Between the fixed collar and the turning head of a treatment machine there is an open gap, and staff need a fixed mark to read the head's angle against. One part should do both.

Heights are from the isocentre, radii from the beam axis. The collar ends in a flat plastic floor with its underside at 681 and a round opening of radius 306. Below, the turning scale has a radius of 309.6 and its upper edge at 588. Its graduations are read from the front. Turning parts and leads inside the gap reach out to radius 300. The only load is a knock or a cleaning cloth, but the part is at eye level. 150 a year.

A thin band does the job: 310 in outside radius, so it lines up with the scale to 0.4 mm, and 89 high, from the collar's floor at 681 down to 592. That leaves 4 mm to the turning scale.

I take 3 mm aluminium sheet, 5052-H32. It rolls without cracking, stays round when knocked and takes white paint. Its 3 mm upper edge, from radius 307 to 310, lies wholly under the plastic floor and gives a face for bonding. The inside stays 7 clear of the turning parts and leads.

The index is a notch in the lower edge at the front, 6 wide and 14 high. It cannot rub off as a printed line could. It is cut while the strip is still flat, and the strip is then rolled to a band. Its ends are butt-welded at the back, opposite the notch, and ground flush before painting.

The model, in CadQuery:

```python
"""Head skirt. The fixed band under the collar, with the index notch that the collimator scale is read against.

z = 0 is the band's lower edge, 592 above the isocentre; the z axis is the beam axis, and the front is toward -y.
"""

import cadquery as cq

SHELL_T = 4
COLLAR_Z = 685
HEAD_R = 310
SKIRT_Z = 592
SKIRT_T = 3
INDEX_NOTCH = (6, 14)

skirt = (
    cq.Workplane("XY")
    .circle(HEAD_R)
    .circle(HEAD_R - SKIRT_T)
    .extrude(COLLAR_Z - SHELL_T - SKIRT_Z)
)

notch = (
    cq.Workplane("XY")
    .box(INDEX_NOTCH[0], 6, INDEX_NOTCH[1], centered=(True, False, False))
    .translate((0, -HEAD_R - 1, 0))
)

result = skirt.cut(notch)
```
